Behind each footbar arm of a reformer goes a flat part that turns with the arm but doesn't slide with it. It guides the arm's sliding and holds the fixed end of the spring that keeps the bar locked.

Datum is the pivot, a 14 mm journal; "up" is towards the bar. The arm is 40 mm wide, has its round lower end 105 mm below the pivot when locked, and slides up 12 mm to unlock. Its lock pin has an 18 mm collar, 85 mm below the pivot when locked and 73 mm when lifted. The spring is 12 mm across and lies on the centre line, about half in your thickness and half in the arm's back. Its moving end hooks on a 6 mm screw in the arm, 66 mm up when locked and 78 mm lifted. It pulls just under 60 N at most.

Between arm and steel index plate there is 6.3 mm. Stay hidden behind the arm. No greasing. 600 a year.

It rubs on steel on both faces without grease, so it is acetal, cut from sheet planed to 6 mm. That leaves 0.3 mm of play in the gap. Unplaned 6 mm sheet is usually 0.2 to 0.7 mm thicker and could jam.

The outline is 40 mm wide with round ends, like the arm, and runs from 93 mm below the pivot to 88 mm above. Its lower end lies where the lifted arm's does. At 105 mm, level with the locked arm's end, it would be hidden only while the bar is locked, and a lifted arm would bare its lowest 12 mm. This leaves the slot open at the bottom, with straight sides that still reach past the pin's centre. The slot takes the tip off the round end, so the glide itself stops 90.7 mm below the pivot. A 14.25 mm hole turns on the journal. Below it, an 18.5 mm slot takes the pin's collar. Hole and slot keep the glide in line with the arm while the arm slides, and the slot is long enough for the full 12 mm lift.

Above the pivot, a 13 mm window clears the spring. It reaches up to 82 mm, so the hook's screw stays free at 78 mm.

The spring's fixed end needs an anchor between hole and window. A 5 mm hole 12.5 mm up takes a pressed-in pin, with about 3 mm of acetal on either side. At 60 N the pin presses with 60 / (5 × 6) = 2 MPa on average. The spring pulls about 1 mm outside the hole, though, 4 mm from its middle, so the pressure peaks near 2 × (1 + 6 × 4 / 6) = 10 MPa. Acetal still bears that.

The part in CadQuery (millimetres):

```python
"""Glide. Turns on the pivot behind the arm, whose lock pin slides in its lower slot."""

import cadquery as cq

ARC_R = 73
LOCK_R = 85
LIFT = LOCK_R - ARC_R
ARM_W = 40
SLOT_W = 14
GLIDE_SCREW_Y = 66
GLIDE_T = 6
GLIDE_TOP = 88
GLIDE_PLAY = 0.5
COLLAR_D = 18
SPRING_PIN_D = 5
SPRING_PIN_Y = 12.5
COIL_ROOM = 13
COIL_Y = (18, 61)


def slot(y0, y1, width):
    """Along y, between the centres of its ends."""
    return (
        cq.Workplane("XY")
        .pushPoints([(0, (y0 + y1) / 2)])
        .slot2D(y1 - y0 + width, width, 90)
        .extrude(GLIDE_T)
    )


def coil_window(end):
    return (
        cq.Workplane("XY")
        .pushPoints([(0, (COIL_Y[0] + end) / 2)])
        .rect(COIL_ROOM, end - COIL_Y[0])
        .extrude(GLIDE_T)
        .edges("|Z")
        .fillet(2.5)
    )


result = (
    slot(-ARC_R, GLIDE_TOP - ARM_W / 2, ARM_W)  # ends level with the lifted arm
    .cut(slot(-ARC_R - ARM_W / 2, -ARC_R, COLLAR_D + GLIDE_PLAY))  # open at the bottom
    .cut(coil_window(GLIDE_SCREW_Y + LIFT + 4))
    .pushPoints([(0, 0)])
    .circle((SLOT_W + GLIDE_PLAY / 2) / 2)
    .cutBlind(GLIDE_T)
    .pushPoints([(0, SPRING_PIN_Y)])
    .circle(SPRING_PIN_D / 2)
    .cutBlind(GLIDE_T)
)
```
